A servo motor's stator is a ring of twelve separately wound teeth, each a stack of 94 of these sheets, which makes 22.6 million a year. Measured from the motor's axis, a ten-pole rotor of 47.2 mm diameter turns inside with about 0.92 T in the gap and 250 field cycles a second, an aluminium frame of 75.0 mm bore is shrunk on outside, and a 3 mm dowel in that frame reaches in to a radius of 36 mm to clock the ring. Each tooth carries 36 turns of wire 0.88 mm thick over 0.2 mm of insulating film, takes a 1.5 mm insulator peg at a radius of 34 mm, must be gripped from behind while it is wound, and must line up with its two neighbours without loose parts.

Alternating flux calls for thin insulated sheet: M400-50A, 0.5 mm, pierced and blanked in one compound die.

Each sheet is a twelfth of the ring. Its bore of 48 mm leaves 0.4 mm to the rotor, and its outside of 75.1 mm gives the frame 0.1 mm to grip.

The flux a tooth gathers is 0.92 x 24 x 2 x sin 75° / 5 = 8.5 T mm. A neck 6.2 mm wide carries it at 1.4 T; at 5 mm it would be 1.7 T, close to saturation. Beside the neck, half a slot has about 40 mm² before its film, and 36 wires packed square need 28 mm².

A round tongue of 1.6 mm on one joint face fits a groove in the next tooth, so the ring lines itself up. The groove in the back, 3.2 mm wide, serves the winder first and then slides along the frame's dowel. The peg's hole has 0.1 mm of play.

The part in build123d (millimetres):

```python
"""Stator lamination. One sheet of one tooth, about +x: shoe, neck, and a twelfth of the yoke, with a tongue that lies in its neighbour's groove."""

import math
from build123d import *

TEETH = 12
SHEET = 0.5
STATOR_D, STATOR_BORE, STATOR_SHRINK = 75, 48, 0.1  # the frame still grips with 0.03 at 100 C
TOOTH_WIDTH, SHOE_BACK, YOKE_INSIDE, SLOT_OPENING, SLOT_CORNER_R = 6.2, 25, 33.4, 3, 0.3
TONGUE_D = 1.6
TONGUE_PCD = 72.1
PEG_D = 1.5
PEG_U = 34
PEG_PLAY = 0.1
BACK_GROOVE, BACK_GROOVE_DEPTH = 3.2, 1.6  # the winder holds the tooth by it


def tan(degrees):
    return math.tan(math.radians(degrees))


def polar(radius, angle):
    return radius * math.cos(math.radians(angle)), radius * math.sin(math.radians(angle))


def outline(points, plane=Plane.XY):
    """A closed outline; a point's third number, if any, rounds that corner."""
    with BuildSketch(plane) as sketch:
        with BuildLine():
            Polyline(*(point[:2] for point in points), close=True)
        make_face()
        for x, y, radius in (point for point in points if len(point) == 3):
            fillet(sketch.vertices().sort_by_distance((x, y, 0))[0], radius)
    return sketch.sketch


def circles(points, diameter, z=0):
    with BuildSketch(Plane.XY.offset(z)) as sketch:
        with Locations(*points):
            Circle(diameter / 2)
    return sketch.sketch


def slot_edge(u, gap):
    """How far across the tooth, at u along it, something may reach that keeps this gap from its neighbour."""
    return u * tan(180 / TEETH) - gap / 2 / math.cos(math.pi / TEETH)


flank, tip, beyond = TOOTH_WIDTH / 2, STATOR_BORE / 2 - 1, STATOR_D / 2 + 1
side = [(tip, slot_edge(tip, SLOT_OPENING)), (SHOE_BACK, slot_edge(SHOE_BACK, SLOT_OPENING), SLOT_CORNER_R), (SHOE_BACK, flank, SLOT_CORNER_R),
        (YOKE_INSIDE, flank, SLOT_CORNER_R), (YOKE_INSIDE, slot_edge(YOKE_INSIDE, 0)), (beyond, slot_edge(beyond, 0))]
with BuildPart() as lamination:
    with BuildSketch():
        add(outline([*((u, -v, *r) for u, v, *r in side), *reversed(side)]))
        Circle((STATOR_D + STATOR_SHRINK) / 2, mode=Mode.INTERSECT)
        Circle(STATOR_BORE / 2, mode=Mode.SUBTRACT)
        add(circles([polar(TONGUE_PCD / 2, 180 / TEETH)], TONGUE_D))
        add(circles([polar(TONGUE_PCD / 2, -180 / TEETH)], TONGUE_D), mode=Mode.SUBTRACT)
        add(circles([(PEG_U, 0)], PEG_D + PEG_PLAY), mode=Mode.SUBTRACT)
        with Locations((STATOR_D / 2, 0)):
            RectangleRounded(2 * BACK_GROOVE_DEPTH, BACK_GROOVE, SLOT_CORNER_R, mode=Mode.SUBTRACT)
    extrude(amount=SHEET)

result = lamination.part
```
